If a beginner's 0.15 kg quadcopter drifts into a wall at 1 m/s, this part must meet the wall before the propeller does. Take the rotor axis as origin, x outboard at 45 degrees to the craft's sides, and z from the floor of the seat on the arm's end. The seat is bounded by a wall at x 0.5 and an outer edge of 15 mm radius about x 1.3, and is 4.8 mm deep. A raised land, 15 mm wide with a round end at x 12.2, stands in it. Windows 3.3 wide and 1.85 high open inward at (0.5, ±10.5) and (12.2, 0). A 1.7 mm screw comes up at x 14.2 and stands 4.5 mm proud of the floor. The blades sweep a 73.2 mm radius between z 14 and 24, and at their tips z 19 to 22. For the carton, stay within 90 mm of the axis along the craft's length and width. Owners replace it themselves; 400,000 a year, plus spares.

A bump of 0.15 kg at 1 m/s carries 0.075 J. I want a material that bends and comes back, and a light one, so this is moulded polypropylene.

The hoop is an arc of 100.8 mm radius about a point 16.6 mm inboard of the rotor. That wide arc covers the craft's corner and both its sides, and, seen from above, leaves 9 mm to the blade tips at the narrowest. It lies level with the spokes' roots, 15 mm below the tips, and its three spokes run out level, 9 mm below the blades.

The hoop is low so that a push goes along the spokes. On a hoop just above the tips, with upswept spokes, a bump pushes 22 mm above their roots, and so lifts them into the propeller. With polypropylene at 1400 MPa and a smooth wall, about 1.3 N on each closes the 4 mm that such spokes have to the tips, and the hoop has then gone in about 3 mm. That takes 3 x 1.3 N x 3 mm / 2 = 0.006 J, of the 0.075 J to be stopped.

The spokes are 2 mm wide and from 4.6 mm deep at the root to 2.4 mm at the hoop. They are the weak spot, but they bow sideways, not up. At the craft's corner the wall can push the hoop in 13 mm before it is at the tips. The middle spoke, 68 mm long and held at its root, bows at about 20 x 1400 MPa x 1.8 mm^4 / (68 mm)^2 = 11 N, and so takes 11 N x 13 mm = 0.14 J. Side-on, two hoops meet the wall at their ends, with 17 mm to go. Each puts about 1.4 times its push on an outer spoke, 71 mm long, which bows at 10 x 1400 MPa x 1.8 mm^4 / (71 mm)^2 = 5 N even if both its ends can turn. That is 3.6 N a hoop, reached after about 4 mm, so the two take 2 x 3.6 N x (17 - 4 / 2) mm = 0.11 J. Both are more than the 0.075 J. The tips stand up to 20 mm above the hoop, so a craft that leans 10 degrees toward the wall loses about 3 mm of either way, and both sums still come out above 0.075 J. They leave out friction and a side-on bump on one guard alone. They also leave out that the wall pushes a leaning craft's hoop down with about a sixth of its force, which bends the spokes away from the blades and makes them give way sooner. Side-on there is little to spare for that, as 2 x 3.6 N x (14 - 4 / 2) mm is 0.086 J, so a leaning craft's tips may still reach the wall. The 1 m/s case therefore needs a test, level and leaning.

A collar fits round the raised land. Three toes slide 2 mm under the arm's skin and take a push on the hoop off the single screw. The collar's wings are cored from below.

The model, in FreeCAD:

```python
"""Guard. The origin is on the rotor axis at the height of the ground under the craft, so the seat's floor is at z 77.7; x points outboard."""

import math

import FreeCAD as App
import Part
from FreeCAD import Vector

DECK_Z = 82.5
POD_SHIFT = 1.3
REBATE_Z, REBATE_S = 77.7, 0.5
TONGUE_R, TONGUE_TIP = 7.5, 12.2
TOES, TOE_W, TOE_H, TOE_L = [(REBATE_S, 10.5), (REBATE_S, -10.5), (TONGUE_TIP, 0)], 3, 1.8, 2  # where a guard hooks under the shell
GUARD_SCREW = (1.7, 14)
PILOT = 0.8
TIP_S = 14.2
HOOP_S, HOOP_R, HOOP_ANGLE, HOOP_Z, HOOP_H = -16.6, 100.8, 43.3, 80.1, 3.8  # level with the spokes' roots, so that a push goes along the spokes
HOOP_W, HOOP_TUCK, BEAD_D, BEAD = (4, 2.9), 0.7, 4.8, (55.6, 68.1)
SPOKE_S, SPOKE_ANGLE, SPOKE_W = -3, 35.7, 2
SPOKE = [(28, 4.6), (40, 4.5), (52, 4.3), (64, 4), (75, 3.7), (84, 3.3), (91, 3), (96.5, 2.7), (100.6, 2.4)]  # from the hoop's centre: distance, depth
COLLAR_R = 14.9


def curve(table, x):
    """The value at x on a smooth curve through a table, level at both ends."""
    xs = [row[0] for row in table]
    x = min(max(x, xs[0]), xs[-1])
    k = min(sum(1 for v in xs if v <= x), len(xs) - 1)
    rates = [0, *((b[1] - a[1]) / (b[0] - a[0]) for a, b in zip(table, table[1:])), 0]
    p, q = (2 * a * b / (a + b) if a * b > 0 else 0 for a, b in (rates[k - 1:k + 1], rates[k:k + 2]))
    h = xs[k] - xs[k - 1]
    t = (x - xs[k - 1]) / h
    return (1 + 2 * t) * (1 - t) ** 2 * table[k - 1][1] + t * t * (3 - 2 * t) * table[k][1] + h * t * (1 - t) * ((1 - t) * p - t * q)


def heading(angle):
    """The level unit vector at an angle from x."""
    return Vector(math.cos(math.radians(angle)), math.sin(math.radians(angle)), 0)


def prism(points, way):
    return Part.Face(Part.makePolygon(points + points[:1])).extrude(way)


def strand(centre, across, width, height, full=2.6):
    """A rounded upright section, fuller than an ellipse."""
    turns = [math.radians(30 * k) for k in range(12)]
    bulge = lambda v: math.copysign(abs(v) ** (2 / full), v)
    points = [centre + across * (width / 2 * bulge(round(math.sin(t), 9))) + Vector(0, 0, height / 2 * bulge(round(math.cos(t), 9))) for t in turns]
    spline = Part.BSplineCurve()
    spline.interpolate(Points=points, PeriodicFlag=True, Parameters=[float(k) for k in range(13)])
    return Part.Wire([spline.toShape()])


def tongue(inset, z):
    """The raised land on a pod that a guard's collar goes round."""
    r = TONGUE_R - inset
    x, tail = TONGUE_TIP - TONGUE_R, TONGUE_TIP - 40
    end = Part.Arc(Vector(x, -r, z), Vector(x + r, 0, z), Vector(x, r, z)).toShape()
    sides = Part.makePolygon([Vector(x, r, z), Vector(tail, r, z), Vector(tail, -r, z), Vector(x, -r, z)])
    return Part.Face(Part.Wire([end, *sides.Edges]))


def spoke(angle):
    """A level spoke; its depth goes by the distance from the hoop's centre."""
    way, back, sections = heading(angle), HOOP_S - SPOKE_S, []
    reach = lambda d: back * way.x + math.sqrt(d * d - (back * way.y) ** 2)
    start, end = reach(SPOKE[0][0]), reach(SPOKE[-1][0])
    for k in range(13):
        p = way * (start + (end - start) * k / 12) + Vector(SPOKE_S, 0, HOOP_Z)
        depth = curve(SPOKE, math.hypot(p.x - HOOP_S, p.y))
        sections.append(strand(p, Vector(-way.y, way.x, 0), SPOKE_W, depth))
    return Part.makeLoft(sections, True, False, False, 8)


def hoop():
    sections = []
    for k in range(-6, 7):
        out = heading(HOOP_ANGLE * k / 6)
        width = HOOP_W[0] + (HOOP_W[1] - HOOP_W[0]) * (k / 6) ** 2
        centre = out * (HOOP_R - HOOP_TUCK * (k / 6) ** 2) + Vector(HOOP_S, 0, HOOP_Z)
        sections.append(strand(centre, out, width, HOOP_H, 1.9))
    return Part.makeLoft(sections, True, False, False, 8)


def collar_pockets():
    """The collar's wings are cored from below."""
    z0, height = REBATE_Z - 1, DECK_Z - REBATE_Z - 0.3
    z1 = z0 + height
    lean = height * math.tan(math.radians(1.5))
    outer, inner = COLLAR_R - 1.1, TONGUE_R + 1.2
    x, y = REBATE_S + 1.3, 11 / 2
    pockets = Part.makeCone(outer, outer - lean, height, Vector(POD_SHIFT, 0, z0))
    pockets = pockets.cut(Part.makeCone(inner, inner + lean, height, Vector(TONGUE_TIP - TONGUE_R, 0, z0)))
    pockets = pockets.cut(prism([Vector(x - 40, -20, z0), Vector(x, -20, z0), Vector(x + lean, -20, z1), Vector(x - 40, -20, z1)], Vector(0, 40, 0)))
    return pockets.cut(prism([Vector(-20, -y, z0), Vector(-20, y, z0), Vector(-20, y + lean, z1), Vector(-20, -y - lean, z1)], Vector(40, 0, 0)))


def bead():
    height = HOOP_H + 0.3
    end = Part.makeCylinder(BEAD_D / 2, height, Vector(0, 0, -height / 2))
    return end.makeFillet(1.3, [e for e in end.Edges if isinstance(e.Curve, Part.Circle)])


def make_guard():
    guard = Part.makeCylinder(COLLAR_R, DECK_Z - REBATE_Z, Vector(POD_SHIFT, 0, REBATE_Z))
    guard = guard.makeFillet(1.8, [e for e in guard.Edges if e.CenterOfMass.z > DECK_Z - 0.1])
    for angle in (-SPOKE_ANGLE, 0, SPOKE_ANGLE):
        guard = guard.fuse(spoke(angle)).removeSplitter()
    guard = guard.cut(Part.makeBox(40, 40, DECK_Z - REBATE_Z + 2, Vector(REBATE_S + 0.2 - 40, -20, REBATE_Z - 1)))
    guard = guard.cut(tongue(-0.15, REBATE_Z - 1).extrude(Vector(0, 0, 7)))
    guard = guard.cut(collar_pockets())
    for s, w in TOES:  # they slide under the shell, and take a push on the hoop off the screw
        profile = [(0.7, 0), (0.7, TOE_H), (0.8 - TOE_L, TOE_H), (-TOE_L, TOE_H - 0.5), (-TOE_L, 0)]
        toe = prism([Vector(s + x, w - TOE_W / 2, REBATE_Z + z) for x, z in profile], Vector(0, TOE_W, 0))
        guard = guard.fuse(toe).removeSplitter()
    guard = guard.cut(Part.makeCylinder(PILOT * GUARD_SCREW[0] / 2, DECK_Z - REBATE_Z + 2, Vector(TIP_S, 0, REBATE_Z - 1)))
    guard = guard.cut(Part.makeCone(0.6, 2.2, 1.2, Vector(TIP_S, 0, DECK_Z - 0.6)))
    guard = guard.fuse(hoop()).removeSplitter()
    for y in (BEAD[1], -BEAD[1]):
        guard = guard.fuse(bead().translated(Vector(BEAD[0], y, HOOP_Z))).removeSplitter()
    return guard


result = make_guard()
Part.show(result)
```
